Design the right end of a desert rover's instrument housing, ten a year. Datum: housing centre, underside; x right, y rearward, z up. The housing is 410 × 150 × 112 mm.

- Joint at x 30: the left half's tongue laps 10 mm inside, its face 2.3 mm under the skin.
- Floor plate, 1.5 thick: M3 screws at (99.5, ±69), (199, ±69), (199, 0); 4 mm sponge cord 12.5 mm inside the edge.
- A 5 mm bow in a 7 mm rubber sleeve crosses at x 150, z 123, rising 3.5° outward; its cap has two M3 screws 14 apart.
- Four 3 mm stays enter the end wall at y ±60, z 32 and 86, rising 8° toward an axis at z 322.
- Front camera at x 146, z 56: holes 21 × 21, lens 15 × 20 long; window 30, O-ring 20 × 3, three bezel screws on a 40 circle.
- Roof antenna at (150, −38): lead, two pegs 36 apart.

The laden housing weighs 1.5 kg and sees 3.5 g. Sun, sand, IP54, 50 °C.

At ten a year a mould cannot pay, and sockets, saddle and camera mount point in different directions. Printed PA12 takes them all in one piece.

The wall is 2 mm. The floor rim is 16.5 mm wide and 4.2 thick, for screws outside and seal inside. Its groove is 2.7 deep, so the 4 mm cord is squeezed by a third. Five 9 mm bosses take heat-set inserts.

The saddle stops 0.3 mm below the bow's centre, so the cap can pinch the rubber. A rib under the roof spreads its load. Each stay gets a 22 mm deep, 3.3 mm socket with a web to the nearest corner.

The camera stands on 10 mm posts behind a turret 9 mm long. With the wall that makes 21 mm, so the 20 mm lens ends 1 mm behind the turret's face. That face carries the O-ring groove, 2 mm deep. Bezel, antenna lead and pegs need only plain holes.

CAD program (CadQuery, mm):

```python
"""Right shell. Carries the camera behind a turret, whose face takes the window's O-ring."""

import math
import cadquery as cq

BILGE, KEEL = (300, -184, 172), (25, -203, 180)
STAY_BORE = 3.3
STAY_Y, STAY_POD_SLOPE, STAY_SOCKET = 60, 8, 22
UPPER_STAY, LOWER_STAY = 236, 290  # drop under the axis at the pod
POD_L, POD_W, POD_H, POD_CORNER, POD_EDGE, POD_DROP = 410, 150, 112, 8, 4, 322
WALL = 2
SEAM_X = 30
RIM_W, RIM_T, ROOF_RIB = 16.5, 4.2, 8
HATCH_T = 1.5
HATCH_INSET = 6
SEAL_INSET = 12.5
SEAL_GROOVE = 5
SEAL_DEPTH = 2.7
SEAL_CORNER = 8
CAMERA_X = 146
CAMERA_Z = 56
WINDOW_D = 30
TURRET_L = 9
LENS_HOLE = 17
BEZEL_CIRCLE = 40
ORING_BORE = 20
ORING_GROOVE = 3.8
ORING_DEPTH = 2
CAMERA_HOLES, CAMERA_POST = 21, 10
COVER_AT = (150, -38)
COVER_PEGS = 36
CLAMP_X = 150
CLAMP_L = 12
CLAMP_W = 22
CLAMP_HOLES = 14
CLAMP_GAP = 0.6
LINER_D = 7
CLEAR = {2.2: 2.4, 2.5: 2.7, 3: 3.4, 4: 4.5, 8: 8.4}
INSERT_D, INSERT_L = 4, 6  # heat-set, M3
PILOT_D, PILOT_L = 1.7, 7


def place_on_bow(x):
    """The place where the lower bow passes x, with its own x along the bow."""
    # two tangent arcs lead from the keel to the bilge; x is on the first
    p, q = cq.Vector(KEEL[0], 0, KEEL[1]), cq.Vector(BILGE[0], 0, BILGE[1])
    rise = math.radians(KEEL[2] - BILGE[2])
    t, u = cq.Vector(1, 0, 0), cq.Vector(math.cos(rise), 0, math.sin(rise))
    chord, spread = q - p, 2 * (1 - t.dot(u))
    lead = chord.dot(t + u)
    leg = (math.sqrt(lead ** 2 + spread * chord.dot(chord)) - lead) / spread
    heading = (q - u * leg) - (p + t * leg)
    radius = leg / math.tan(math.atan2(heading.z, heading.x) / 2)
    slope = math.asin((x - p.x) / radius)
    return cq.Location((x, 0, p.z + radius * (1 - math.cos(slope))), (0, 1, 0), -math.degrees(slope))


HATCH_HOLES = [(k * (POD_L / 2 - HATCH_INSET) / 2, way * (POD_W / 2 - HATCH_INSET)) for k in (1, 2) for way in (-1, 1)]
HATCH_HOLES += [(POD_L / 2 - HATCH_INSET, 0)]  # one in the middle of each end keeps the hatch flat on its seal
CLAMP = cq.Location((0, 0, POD_DROP)) * place_on_bow(CLAMP_X)  # square to the bow, so that a cap fits both ways round


def turned(profile):
    """A piece revolved about z from its (radius, z) corners."""
    return cq.Workplane("XZ").polyline(profile).close().revolve(360, (0, 0, 0), (0, 1, 0))


def block(length, width, height, corner):
    return cq.Workplane("XY").box(length, width, height, centered=(True, True, False)).edges("|Z").fillet(corner)


def tub(inset, foot=HATCH_T):
    """The pod's body so far under its skin."""
    return (
        block(POD_L - 2 * inset, POD_W - 2 * inset, POD_H - inset - foot, POD_CORNER - inset)
        .faces(">Z").edges().fillet(max(POD_EDGE - inset, 1))
        .translate((0, 0, foot))
    )


def seal_block(grow=0):
    return block(POD_L - 2 * (SEAL_INSET - grow), POD_W - 2 * (SEAL_INSET - grow), SEAL_DEPTH, SEAL_CORNER + grow)


def clamp_half(low, high):
    """The lower bow runs along x through the origin."""
    return (
        block(CLAMP_L, CLAMP_W, high - low, 3)
        .translate((0, 0, low))
        .cut(cq.Workplane("YZ").circle(LINER_D / 2 - 0.15).extrude(CLAMP_L, both=True))
    )


# the hood, with its rim, screw bosses and seal groove
hatch = cq.Workplane("XY", origin=(0, 0, HATCH_T))
groove = seal_block(SEAL_GROOVE / 2).cut(seal_block(-SEAL_GROOVE / 2))
shell = (
    tub(0)
    .cut(tub(WALL, HATCH_T + RIM_T))
    .cut(block(POD_L - 2 * RIM_W, POD_W - 2 * RIM_W, RIM_T, 4).translate((0, 0, HATCH_T)))
    .union(hatch.pushPoints(HATCH_HOLES).circle(4.5).extrude(10))
    .cut(hatch.pushPoints(HATCH_HOLES).circle(INSERT_D / 2).extrude(INSERT_L + 1.5))
    .cut(groove.translate((0, 0, HATCH_T)))
)

# a rib across the roof at the saddle
rib = cq.Workplane("XY").box(WALL, POD_W - 2 * WALL + 0.5, ROOF_RIB)
shell = shell.union(rib.translate((CLAMP_X - CLAMP_L / 2, 0, POD_H - WALL / 2 - ROOF_RIB / 2)))

# the saddle for the lower bow
saddle = clamp_half(POD_H - WALL / 2 - CLAMP.toTuple()[0][2], -CLAMP_GAP / 2).cut(
    cq.Workplane("XY", origin=(0, 0, -CLAMP_GAP / 2))
    .pushPoints([(0, -CLAMP_HOLES / 2), (0, CLAMP_HOLES / 2)])
    .circle(INSERT_D / 2)
    .extrude(-INSERT_L - 1.5)
)
shell = shell.union(cq.Workplane(obj=saddle.val().moved(CLAMP)))

# stay sockets
socket = cq.Workplane("XY", origin=(0, 0, -1.2)).circle(4).extrude(-STAY_SOCKET - 1)
bore = turned([
    (0, 0.5),
    (STAY_BORE / 2 + 1.2, 0.5),
    (STAY_BORE / 2, 0.5 - 1.2 / math.tan(math.radians(30))),
    (STAY_BORE / 2, -STAY_SOCKET),
    (0, -STAY_SOCKET),
])
web = block(STAY_SOCKET - WALL, POD_W / 2 - STAY_Y - WALL / 2, WALL, POD_CORNER - WALL - 0.5)
for drop in (UPPER_STAY, LOWER_STAY):
    for way in (1, -1):
        # a stay lies in a plane through the axis
        place = (
            cq.Location((0, 0, POD_DROP))
            * cq.Location((0, 0, 0), (1, 0, 0), way * math.degrees(math.atan2(STAY_Y, drop)))
            * cq.Location((POD_L / 2, 0, -math.hypot(drop, STAY_Y)), (0, 1, 0), 90 - STAY_POD_SLOPE)
        )
        # a web from each stay socket to the nearest corner
        corner = ((POD_L - STAY_SOCKET) / 2, way * (POD_W / 2 + STAY_Y - WALL / 2) / 2, POD_DROP - drop - 1)
        shell = (
            shell.union(web.translate(corner))
            .union(cq.Workplane(obj=socket.val().moved(place)))
            .cut(cq.Workplane(obj=bore.val().moved(place)))
        )

# keep the right end
shell = shell.cut(cq.Workplane("XY").box(POD_L, 2 * POD_W, 4 * POD_H).translate((SEAM_X - POD_L / 2, 0, 0)))

# turret and camera posts
camera = cq.Workplane("XZ", origin=(CAMERA_X, -POD_W / 2, CAMERA_Z))  # z out of the front wall
face = camera.workplane(offset=TURRET_L)
posts = camera.workplane(offset=-WALL - CAMERA_POST)
shell = (
    shell.union(camera.circle(WINDOW_D / 2).extrude(TURRET_L))
    .cut(face.circle(LENS_HOLE / 2).extrude(-TURRET_L - WALL))
    .cut(face.circle(ORING_BORE / 2 + ORING_GROOVE).circle(ORING_BORE / 2).extrude(-ORING_DEPTH))
    .cut(camera.polarArray(BEZEL_CIRCLE / 2, 90, 360, 3).circle(CLEAR[3] / 2).extrude(-WALL))
    .union(posts.rarray(CAMERA_HOLES, CAMERA_HOLES, 2, 2).circle(2.75).extrude(CAMERA_POST))
    .cut(posts.rarray(CAMERA_HOLES, CAMERA_HOLES, 2, 2).circle(PILOT_D / 2).extrude(PILOT_L))
)

cover = cq.Workplane("XY", origin=(*COVER_AT, POD_H))
shell = (
    shell.cut(cover.circle(3).extrude(-WALL))  # antenna lead
    .cut(cover.pushPoints([(-COVER_PEGS / 2, 0), (COVER_PEGS / 2, 0)]).circle(CLEAR[3] / 2).extrude(-WALL))
)

result = shell
```
